- Does two jobs in a quadcopter frame: it is the nut for an arm's main bolt, and it carries the roof.
- It stands on the upper floor plate. The roof's underside is 20 mm higher.
- From below, an M3 bolt comes through a 3.2 mm hole and enters by 4.6 mm. It is tightened to 0.6 N·m.
- From above, an M3 screw enters by 4 mm.
- Both plates are phenolic laminate, which the post must not crush.
- Arms are changed in classes, so the lower thread sees repeated use.
- Light, visible, indoor use. 4,000 needed each year.

As a nut, the post is pressed on laminate, and that sizes its end. At 0.6 N·m an M3 bolt pulls with roughly 0.6 / (0.2 × 0.003) = 1,000 N. A 5 mm post with 0.15 mm chamfers bears on a ring from 3.2 to 4.7 mm across, about 9.3 mm². That makes 107 MPa of flat pressure, which I expect phenolic to stand. A 4 mm post would leave less than a third of that area.

It also leaves 1 mm of wall round the thread. I choose 7075-T6 for threads that are used again and again, at about a third of steel's weight.

The post is turned from bar to 20 mm and tapped M3 from both ends, 6.5 mm deep, so neither screw bottoms. The drilled holes are 8 mm deep and leave about 3 mm solid between them. It is anodised black.

CAD program (build123d, mm):

```python
"""Middle post."""

from functools import cache
from math import radians, tan
from build123d import *

POST_SHORT = 20
M2, M3 = 2, 3
PITCH = {M2: 0.4, M3: 0.5}
POST_D = {M2: 3.5, M3: 5}
POST_CHAMFER = 0.15
TAP_DEPTH = {M2: 5.2, M3: 6.5}
DRILL_DEPTH = {M2: 6.4, M3: 8}
DRILL_POINT = 140


def post(thread, length):
    """A round post, tapped from both ends."""
    core = (thread - PITCH[thread]) / 2
    tapped, drilled = TAP_DEPTH[thread], DRILL_DEPTH[thread]
    with BuildPart() as body:
        Cylinder(POST_D[thread] / 2, length, align=(Align.CENTER, Align.CENTER, Align.MIN))
        chamfer(body.edges().filter_by(GeomType.CIRCLE), POST_CHAMFER)
        with BuildSketch(Plane.XZ):
            Polygon((0, 0), (thread / 2, 0), (thread / 2, tapped), (core, tapped), (core, drilled),
                    (0, drilled + core / tan(radians(DRILL_POINT / 2))), align=None)
        bore = revolve(axis=Axis.Z, mode=Mode.PRIVATE)
        with Locations(Pos(0, 0, 0), Pos(0, 0, length) * Rot(180, 0, 0)):
            add(bore, mode=Mode.SUBTRACT)
    return body.part


@cache
def make_middle_post():
    return post(M3, POST_SHORT)


result = make_middle_post()
```
